Two knobs on the front of a lathe's gearbox shift sliding gears inside it. Behind the cover, each knob's shaft needs an arm with a pin that pushes a shift fork sideways. One design should serve both knobs.

- The shaft's end is 10.05 mm in diameter and stands 4.1 mm out of the cover's inner face.
- The forks' front faces are 5 mm behind the cover's inner face. The arm must turn between the two without touching either.
- Each fork has an upright slot 5.05 mm wide for a 5 mm pin.
- One knob turns 22° each way and must move its fork 7.5 mm each way. The other turns 32° and must move its fork 10.6 mm.
- Shifting takes about 0.3 N m at the shaft.
- Oil splashes over everything here.
- Yearly need: 3,000, two for each lathe.

Both travels lead to the same arm: 7.5 / sin 22° and 10.6 / sin 32° are each 20 mm. So one crank with its pin 20 mm from the shaft does both jobs.

It is a flat link, laser-cut from 4 mm S235 plate, tumbled and blackened. There is 5 mm between cover and fork. The plate takes 4 mm of it, and leaves 0.1 mm at the cover and 0.9 mm at the fork.

The link is 16 mm wide with round ends and 34 mm long. That leaves 3 mm of steel round the shaft's hole and 3.5 mm beyond the pin. The load is small: 0.3 N m / 20 mm is 15 N at the pin, so mild steel is enough.

Shaft and pin are both pressed in, so the laser-cut holes are reamed to size. The 10 mm hole grips the 10.05 mm shaft, and a 4.97 mm hole grips the 5 mm pin. No screw head or key has to fit into the narrow gap.

The part in build123d (millimetres):

```python
"""Selector crank."""

from functools import cache
from math import atan2, degrees, dist
from build123d import *

RIGHT = (1, 0, 0)
REAR = (0, 1, 0)
UP = (0, 0, 1)


def at(x=0, y=0, z=0, way=UP, turn=0):
    """A place whose own z points the given way."""
    return Location(Plane((x, y, z), x_dir=REAR if way[0] else RIGHT, z_dir=way)) * Rot(Z=turn)


def bearing_to(a, b):
    return degrees(atan2(b[1] - a[1], b[0] - a[0]))


TIGHT = 0.03
CRANK_R = 20
CUT = Mode.SUBTRACT
BELOW = (Align.CENTER, Align.CENTER, Align.MAX)


def slot(a, b, width):
    with BuildSketch() as sketch:
        with Locations(((a[0] + b[0]) / 2, (a[1] + b[1]) / 2)):
            SlotCenterToCenter(dist(a, b), width, rotation=bearing_to(a, b))
    return sketch.sketch


def along_z(sketch, z0, z1, mode=Mode.ADD):
    extrude(Plane.XY.offset(z0) * sketch, z1 - z0, dir=UP, mode=mode)


def holes(places, d, depth):
    with Locations(*places):
        Cylinder(d / 2, depth, align=BELOW, mode=CUT)


@cache
def make_selector_crank():
    with BuildPart() as p:
        along_z(slot((0, 0), (0, 2 - CRANK_R), 16), 0, 4)
        holes([at(z=4)], 10, 4)
        holes([at(0, -CRANK_R, 4)], 5 - TIGHT, 4)
    return p.part


result = make_selector_crank()
```
